This piece closes the rear of a servo motor's frame and carries its fixed bearing and encoder. Datum: the frame's rear face, plus rearward; angles from x.

Frame: bore 73, 79.5 mm square with corner recesses, and a 3 mm dowel standing out 3.5 at x -16.8, y -36.6. Four M3 tie bolts pass through at x -21.5, y 36 and every quarter turn. They and the bare joint face earth this piece to the frame.

Bearing: 35 x 11, from -0.5 to +10.5. It brings 237 N sideways and 307 N rearward. A plate ahead of it, with three M3 threads on a 54 mm circle from 90°, must clamp its outer ring with 1.4 kN.

Encoder carrier: at +10.5, centred on a 42 mm boss, with three M3 screws on a 52 mm circle from 30° and a 1.5 mm peg at x 22.4.

Cap: at +9, 67 mm inside, M3 screws through its lugs at x 21.5, y 36 and every quarter turn. Its gasket needs an unbroken face from 67 to 70.8 mm across, which bulges to y 38.9 between x -16.7 and 3.9, round the cap's bay.

IP65 at the frame and at the cap; 50,000 a year.

One casting has to line up frame, bearing, encoder and cap. It is die-cast in A380 for the volume, turned from both sides, drilled, tapped and painted. The turned faces and the floors of the tie bolts' pockets are masked and stay bare, since the joint with the frame and the bolts carry the earth.

The bearing's seat is 10.8 mm deep for an 11 mm ring. The ring stands 0.2 proud of boss and posts, so the plate clamps the ring and not the casting. The 307 N push and the plate's 1.4 kN go into a shoulder with a 30 mm bore. Inside the ring's 0.6 mm corner it has about 190 mm² of face, so it bears 9 MPa, far below the 160 MPa or so at which A380 yields.

Six posts round the boss carry the plate's and the carrier's screws. The pockets between them leave a 5 mm web under the encoder's deck. The lobes beside the corner recesses are cored to avoid thick metal.

The deck is 66.4 mm across and guides the cap on. The spigot, 72.94 mm, has a groove 0.75 deep for an O-ring of 1 mm cord. The tie bolts' heads sit in pockets 1.5 deep.

The part in FreeCAD (millimetres):

```python
"""Rear bracket."""

import FreeCAD as App
import Part
from FreeCAD import Vector
from math import asin, cos, degrees, radians, sin, tan

FLANGE = 80
RECESS = 25.5
RECESS_R = 7
EDGE_R = 0.8
FRAME_REAR = -89
CAP_FOOT = -98
REAR_T = FRAME_REAR - CAP_FOOT
SCREW_ALONG, SCREW_OUT = 21.5, 36
TIE_SEAT, TIE_ROOM = 1.5, 4
DRAFT, CORE_DRAFT, STOCK, LEAD_IN = 1, 2, 0.5, 0.5
M3 = 3
M3_CLEAR = 3.4
REAR_BORE = 73
SPIGOT_H = 3.5
SPIGOT_WALL = 2
SPIGOT_PLAY = 0.06
REAR_MOUTH = REAR_BORE - 2 * SPIGOT_WALL
GROOVE_W = 1.5
GROOVE_DEPTH = 0.78
GROOVE_AT = 0.8
LOBE_CORE_AT = (16.8, 36.6)
LOBE_CORE_D = 3
REAR_WEB, REAR_BOSS_D, DECK_D, DECK_H, HUB_H, POST_D, RIB_TOP = 3.5, 42, 66.4, 1.5, 2.5, 6.4, -1
SEAT_CORE_AT, SEAT_CORE_D, SEAT_CORE_DEPTH, PIN_DRAFT = (21.5, 31), 3.5, 7, 4
DECK = CAP_FOOT - DECK_H
DECK_PCD, PLATE_PCD, PLATE_ANGLE, CARRIER_ANGLE = 52, 54, 90, 30
END_PIN_HOLE = 3.1
REAR_BEARING = (15, 35, 11)
REAR_SHOULDER_D = 30
REAR_SEAT = DECK + REAR_BEARING[2]
NIP = 0.2
CLOCK_AT = (22.4, 0)
CLOCK_HOLE = (1.7, 2.5)
ORIGIN, AXIS = Vector(0, 0, 0), Vector(0, 0, 1)


def turned(x, y, angle):
    a = radians(angle)
    return x * cos(a) - y * sin(a), x * sin(a) + y * cos(a)


def around(x, y, count, start=0):
    return [turned(x, y, start + k * 360 / count) for k in range(count)]


TIE_BOLTS = around(-SCREW_ALONG, SCREW_OUT, 4)
CAP_SCREWS = around(SCREW_ALONG, SCREW_OUT, 4)
LOBE_CORES = around(*LOBE_CORE_AT, 4) + around(-LOBE_CORE_AT[0], LOBE_CORE_AT[1], 4)
SEAT_CORES = around(*SEAT_CORE_AT, 4)
PLATE_SCREWS = around(PLATE_PCD / 2, 0, 3, PLATE_ANGLE)
CARRIER_SCREWS = around(DECK_PCD / 2, 0, 3, CARRIER_ANGLE)
END_PIN = turned(*LOBE_CORE_AT, 180)


def section(points):
    """Half section (radius, z) of a round piece."""
    corners = [Vector(r, 0, z) for r, z in points]
    return Part.Face(Part.makePolygon(corners + corners[:1]))


def loop(arcs, z):
    """Closed wire through arcs (x, y, radius, start, end), with lines across the gaps."""
    runs = []
    for x, y, r, start, end in arcs:
        angles = [radians(a) for a in (start, (start + end) / 2, end)]
        runs.append([Vector(x + r * cos(a), y + r * sin(a), z) for a in angles])
    edges = []
    for k, (first, middle, last) in enumerate(runs):
        edges.append(Part.Arc(first, middle, last).toShape())
        following = runs[(k + 1) % len(runs)][0]
        if (following - last).Length > 1e-6:
            edges.append(Part.LineSegment(last, following).toShape())
    return Part.Wire(edges)


def outline(width, recess, inset, z):
    """The body's square with its four corner recesses."""
    out, side, hollow = width / 2 - EDGE_R, recess - EDGE_R, recess + RECESS_R
    arcs = []
    for angle in range(0, 360, 90):
        arcs += [(*turned(out, side, angle), EDGE_R - inset, angle, angle + 90),
                 (*turned(hollow, hollow, angle), RECESS_R + inset, angle + 270, angle + 180),
                 (*turned(side, out, angle), EDGE_R - inset, angle, angle + 90)]
    return loop(arcs, z)


def tie_corner(growth, z):
    """The room round the head of a tie bolt, open to the flat and to the recess."""
    x, y, r = -SCREW_ALONG - TIE_ROOM / 2, SCREW_OUT + TIE_ROOM / 2, TIE_ROOM - 1
    c = 3 * TIE_ROOM / 2 - r
    return loop([(x + dx, y + dy, r + growth, 90 * k, 90 * k + 90) for k, (dx, dy) in enumerate(around(c, c, 4))], z)


def pocket(outer, inner, rib, inset, z):
    """A pocket between two ribs, centred on +X."""
    r = 1.5
    far, near = outer - r, inner + r
    a = 30 - degrees(asin((rib / 2 + r) / far))
    b = 30 - degrees(asin((rib / 2 + r) / near))
    return loop([(0, 0, outer - inset, -a, a),
                 (*turned(far, 0, a), r - inset, a, 120),
                 (*turned(near, 0, b), r - inset, 120, 180 + b),
                 (0, 0, inner + inset, b, -b),
                 (*turned(near, 0, -b), r - inset, 180 - b, 240),
                 (*turned(far, 0, -a), r - inset, 240, 360 - a)], z)


def spigot(bore, face, way):
    """Outside of a bracket's spigot from its face to its tip: O-ring groove and lead-in."""
    r, root = (bore - SPIGOT_PLAY) / 2, bore / 2 - GROOVE_DEPTH
    steps = [(r, 0), (r, GROOVE_AT), (root, GROOVE_AT), (root, GROOVE_AT + GROOVE_W), (r, GROOVE_AT + GROOVE_W), (r, SPIGOT_H - LEAD_IN), (r - LEAD_IN, SPIGOT_H)]
    return [(x, face + way * z) for x, z in steps]


def lean(depth, angle=CORE_DRAFT):
    return depth * tan(radians(angle))


def rear_casting():
    """The rear bracket as it leaves the die; z = 0 is the seat of the frame, and +Z points forward, so the brief's plus is -Z here."""
    back, floor, tip, mouth = -REAR_T - STOCK, REAR_WEB - REAR_T, SPIGOT_H + STOCK, REAR_MOUTH / 2 - 0.2
    boss, seat, deck = REAR_SEAT - NIP - FRAME_REAR, REAR_BEARING[1] / 2 - STOCK, DECK - FRAME_REAR
    casting = Part.makeLoft([outline(FLANGE, RECESS + 0.2, 0, back),
                             outline(FLANGE, RECESS + 0.2, lean(STOCK - back, DRAFT), STOCK)], True, True)
    tie = Part.makeLoft([tie_corner(0, TIE_SEAT - REAR_T), tie_corner(lean(TIE_SEAT + STOCK), back)], True, True)
    casting = casting.cut([tie.rotated(ORIGIN, AXIS, angle) for angle in range(0, 360, 90)])
    # spigot, encoder deck and hub
    ring = Part.makeCone(REAR_BORE / 2 + STOCK + lean(SPIGOT_H), REAR_BORE / 2 + STOCK, SPIGOT_H, Vector(0, 0, STOCK))
    hub = section([(0, back), (DECK_D / 2 + STOCK + lean(DECK_H), back), (DECK_D / 2 + STOCK, deck - STOCK), (REAR_BOSS_D / 2 + STOCK + lean(HUB_H), deck - STOCK),
                   (REAR_BOSS_D / 2 + STOCK, deck - HUB_H - STOCK), (0, deck - HUB_H - STOCK)]).revolve(ORIGIN, AXIS, 360)
    casting = casting.fuse([ring, hub]).removeSplitter()
    casting = casting.cut(section([(0, tip), (mouth + lean(tip - RIB_TOP, 3), tip), (mouth, RIB_TOP), (0, RIB_TOP)]).revolve(ORIGIN, AXIS, 360))
    # bearing boss and screw posts, and the pockets between their ribs
    height = boss + STOCK - RIB_TOP
    posts = [Part.makeCone(d / 2, d / 2 - lean(height, 3), height, Vector(x, y, RIB_TOP))
             for x, y, d in [(0, 0, REAR_BOSS_D)] + [(x, y, POST_D) for x, y in PLATE_SCREWS + CARRIER_SCREWS]]
    casting = casting.fuse(posts).removeSplitter()
    sizes = (mouth - 0.3, REAR_BOSS_D / 2 + 0.3, POST_D + 0.6)
    core = Part.makeLoft([pocket(*sizes, 0, RIB_TOP), pocket(*sizes, lean(RIB_TOP - floor, 3), floor)], True, True)
    core = core.makeFillet(EDGE_R, [e for e in core.Edges if abs(e.CenterOfMass.z - floor) < 0.01])
    casting = casting.cut([core.rotated(ORIGIN, AXIS, angle) for angle in range(0, 360, 60)])
    # the lobes beside the recesses are cored
    depth = REAR_T - REAR_WEB
    cores = [Part.makeCone(LOBE_CORE_D / 2 - lean(depth, 3), LOBE_CORE_D / 2, depth, Vector(x, y, STOCK - depth)) for x, y in LOBE_CORES]
    # the four full-height lobes are cored from the cap's seat too, outside its gasket and under its lugs
    cores += [Part.makeCone(SEAT_CORE_D / 2, SEAT_CORE_D / 2 - lean(SEAT_CORE_DEPTH, PIN_DRAFT), SEAT_CORE_DEPTH, Vector(x, y, back)) for x, y in SEAT_CORES]
    casting = casting.cut(cores)
    bore = section([(0, tip), (seat, tip), (seat, boss + STOCK), (seat - lean(REAR_BEARING[2]), deck + STOCK), (REAR_SHOULDER_D / 2 - STOCK, deck + STOCK),
                    (REAR_SHOULDER_D / 2 - STOCK - lean(HUB_H + 1, 5), deck - HUB_H - STOCK), (0, deck - HUB_H - STOCK)]).revolve(ORIGIN, AXIS, 360)
    return casting.cut(bore)


REAR_INSIDE = [(r, z - FRAME_REAR) for r, z in [(REAR_BEARING[1] / 2 + LEAD_IN, REAR_SEAT - NIP), (REAR_BEARING[1] / 2, REAR_SEAT - NIP - LEAD_IN), (REAR_BEARING[1] / 2, DECK),
                                                (REAR_SHOULDER_D / 2, DECK), (REAR_SHOULDER_D / 2, DECK - HUB_H)]]
REAR_DECK = [(r, z - FRAME_REAR) for r, z in [(REAR_BOSS_D / 2 - LEAD_IN, DECK - HUB_H), (REAR_BOSS_D / 2, DECK - HUB_H + LEAD_IN), (REAR_BOSS_D / 2, DECK),
                                              (DECK_D / 2 - 0.3, DECK), (DECK_D / 2, DECK + 0.3), (DECK_D / 2, CAP_FOOT)]]
REAR_TAPPED = CAP_SCREWS + CARRIER_SCREWS

far, boss, rim = FLANGE, REAR_SEAT - NIP - FRAME_REAR, DECK_PCD / 2 + POST_D / 2 + 2
machined = section([*REAR_INSIDE, *REAR_DECK, (far, -REAR_T), (far, 0), *spigot(REAR_BORE, 0, 1), (rim, SPIGOT_H), (rim, boss)]).revolve(ORIGIN, AXIS, 360)
bracket = rear_casting().common(machined)
holes = []
for places, d in ((TIE_BOLTS + PLATE_SCREWS, M3_CLEAR), (REAR_TAPPED, M3), ([END_PIN], END_PIN_HOLE)):
    holes += [Part.makeCylinder(d / 2, 4 * REAR_T, Vector(x, y, -2 * REAR_T)) for x, y in places]
holes.append(Part.makeCylinder(CLOCK_HOLE[0] / 2, CLOCK_HOLE[1], Vector(*CLOCK_AT, DECK - FRAME_REAR)))

result = bracket.cut(holes).removeSplitter()
Part.show(result)
```
